- Job: the foot of a desk-clamped monitor arm. It spreads the arm's tipping load over the desk top.
- Datum: the post's axis, and the plate's lowest steel face.
- On top stands a steel post, 28 mm in diameter. Three M6 screws hold it from below, on a 17 mm circle at 0, 115 and 245 degrees from the front.
- Underneath lies the 5 mm thick leg of a steel upright, up to 54 mm wide, from 55 mm in front of the axis to 30 mm behind. The screws pass through it too. It is welded on, and must not stand lower than the plate.
- Rubber pads, 2 mm thick, sit between plate and desk. They need flat bands at least 9 mm wide at both sides and 13 mm in front.
- Load: 40 N m from the post, forwards or to either side, from the heaviest screen and the arm's own weight at full reach.
- Room: 120 mm wide, from 35 mm behind the axis to 100 mm in front.
- 60,000 a year, for indoor use.

The leg has to disappear into the plate, so the plate's centre is raised by 5 mm, exactly the leg's thickness. The raised part runs out at the back, where the leg leaves it. Its underside is flat over about 55 mm, enough for the 54 mm leg.

I press it from S355, 2.5 mm thick, and powder coat it. The raised centre's 45 degree walls stiffen the sheet and form without tearing, and the leg welded below carries much of the bending.

The outline is 95 mm wide and 116 mm deep. That leaves flat bands of about 10 mm at the sides and 15 mm in front for the pads. The side pads reach the plate's edges, because width is what resists sideways tipping. The front corners have 18 mm radii.

The blank is formed first, then trimmed and pierced, so that forming can't shift the three 6.6 mm holes.

CAD program (OpenSCAD, mm):

```openscad
/* Base plate. */

$fn = 96;

CLAMP_T = 5;
M6_CLEAR = 6.6;
UPRIGHT_Y = 25;
BASE_W = 95;
BASE_T = 2.5;
BASE_R = 18;
RAISE = 5;
RAISE_W = 61;
BASE_FRONT = 86;
RAISE_FRONT = 64;
RAISE_R = 22;
POST_PCD = 17;

BACK_R = 6;
BACK = UPRIGHT_Y + CLAMP_T;
ROOT = 1;  // how far the raised centre reaches into the slab
ARC_STEPS = 12;

// centres of the raised centre's front corners
CORNER_X = RAISE_W / 2 - RAISE_R;
CORNER_Y = RAISE_R - RAISE_FRONT;

function lean(depth, angle) = depth * tan(angle);

POST_HOLES = [for (a = [0, 115, 245]) POST_PCD / 2 * [sin(a), -cos(a)]];  // uneven, so that the post fits one way only

// The raised centre's 45 degree flank with its two fillets, from foot to top,
// as [distance from the corner's centre, height].
function flank(depth) =
    let (
        grow = RAISE - lean(depth, 22.5),
        top = BASE_T - depth,
        foot_r = 4 + depth,
        crest_r = 6.5 - depth,
        foot_x = RAISE_R + grow + lean(foot_r, 22.5),
        crest_x = RAISE_R + grow - RAISE - lean(crest_r, 22.5)
    )
    concat(
        [[foot_x, top - ROOT]],
        [for (i = [0 : ARC_STEPS])
            let (a = 45 * i / ARC_STEPS)
            [foot_x - foot_r * sin(a), top + foot_r - foot_r * cos(a)]],
        [for (i = [ARC_STEPS : -1 : 0])
            let (a = 45 * i / ARC_STEPS)
            [crest_x + crest_r * sin(a), top + RAISE - crest_r + crest_r * cos(a)]]
    );

// Section across the raised centre, with the corner centres at +-half.
module section(points, half) {
    polygon(concat(
        [for (p = points) [half + p[0], p[1]]],
        [for (i = [len(points) - 1 : -1 : 0]) [-(half + points[i][0]), points[i][1]]]
    ));
}

module raised(depth) {
    back = 80;
    top = BASE_T - depth;
    points = flank(depth);

    // front corners
    for (x = [-CORNER_X, CORNER_X])
        translate([x, CORNER_Y, 0])
            rotate_extrude()
                polygon(concat([[0, top - ROOT]], points, [[0, top + RAISE]]));

    // front
    translate([-CORNER_X, CORNER_Y, 0])
        rotate([90, 0, 90])
            linear_extrude(height = 2 * CORNER_X)
                section(points, 0);

    // sides
    translate([0, back, 0])
        rotate([90, 0, 0])
            linear_extrude(height = back - CORNER_Y)
                section(points, CORNER_X);
}

// All that lies more than depth under the base plate's top; the raised centre runs out at the back.
module base_form(depth) {
    translate([-80, -100, BASE_T - depth - 20])
        cube([160, 200, 20]);
    raised(depth);
}

module rim() {
    linear_extrude(height = 20, center = true)
        hull()
            for (side = [-1, 1]) {
                translate([side * (BASE_W / 2 - BACK_R), BACK - BACK_R])
                    circle(r = BACK_R);
                translate([side * (BASE_W / 2 - BASE_R), BASE_R - BASE_FRONT])
                    circle(r = BASE_R);
            }
}

module plate() {
    difference() {
        intersection() {
            rim();
            base_form(0);
        }
        base_form(BASE_T);
        for (p = POST_HOLES)
            translate([p[0], p[1], -1])
                cylinder(d = M6_CLEAR, h = BASE_T + RAISE + 2);
    }
}

plate();
```
